People step on the lid of a battery housing. The lid is 3 mm aluminium and spans nearly 500 mm, too far to carry a person alone.

Needed: a support across its middle, 150 a year.
- The housing's cover is 1.5 mm stainless sheet, 495 mm wide inside. On both sides its top edge turns inward as a 26 mm flange, with the lid riveted on top.
- The support hangs under these flanges on one 4.8 mm blind rivet at each end, 468 mm apart.
- Load: 1,500 N in the middle.
- At least 80 mm is free under the flanges, above battery cables.
- Warm, damp air with some battery gas.
- It lifts off with the cover.

The load in the middle makes 1,500 x 468 / 4 = 176 N m. A channel of 1.5 mm stainless 304, 50 mm wide and 35 mm high, has a section modulus of about 930 mm³ at its lower edges. That gives 189 MPa, just under the 210 MPa yield. At 30 mm high it would be about 250 MPa and stay bent.

Stainless matches the cover and can stay bare in the damp air.

The open side points down, so the flat web faces the lid. Because the channel hangs under the flanges, the lid bends 1.5 mm before it rests on it.

It is 489 mm long, which keeps its ends 3 mm from the cover's sides and clear of the flanges' bends. Two 4.9 mm holes take the rivets. It is laser-cut and folded with two bends.

The part in FreeCAD (millimetres):

```python
"""Lid joist. A channel that hangs under the hood's flanges; its top is at z = 0."""

import FreeCAD as App
import Part
from FreeCAD import Vector

SIDES = (-1, 1)  # left, right
HOUSING_L, HOUSING_Y = 357, 249
RIVET_HOLE = 4.9
HOOD_T = 1.5
LID_RIVETS = [(x, s * 234) for x in (-30, -326) for s in SIDES] + [(15 - HOUSING_L, s * 80) for s in SIDES]
JOIST_X, JOIST_W, JOIST_H = -178, 50, 35  # the lid is stepped on
JOIST_RIVETS = [(JOIST_X, s * LID_RIVETS[1][1]) for s in SIDES]


def rounded_bar(width, top, radius):
    """Bar along y from the joist's lower edge up to top, its two long upper edges rounded."""
    half = HOUSING_Y - 3 * HOOD_T
    bar = Part.makeBox(width, 2 * half, JOIST_H + top, Vector(-width / 2, -half, -JOIST_H))
    edges = [e for e in bar.Edges if abs(e.CenterOfMass.z - top) < 1e-6 and abs(e.CenterOfMass.y) < 1e-6]
    return bar.makeFillet(radius, edges)


joist = rounded_bar(JOIST_W, 0, 2 * HOOD_T).cut(rounded_bar(JOIST_W - 2 * HOOD_T, -HOOD_T, HOOD_T))
for x, y in JOIST_RIVETS:
    joist = joist.cut(Part.makeCylinder(RIVET_HOLE / 2, 3 * HOOD_T, Vector(0, y, -2 * HOOD_T)))

result = joist
Part.show(result)
```
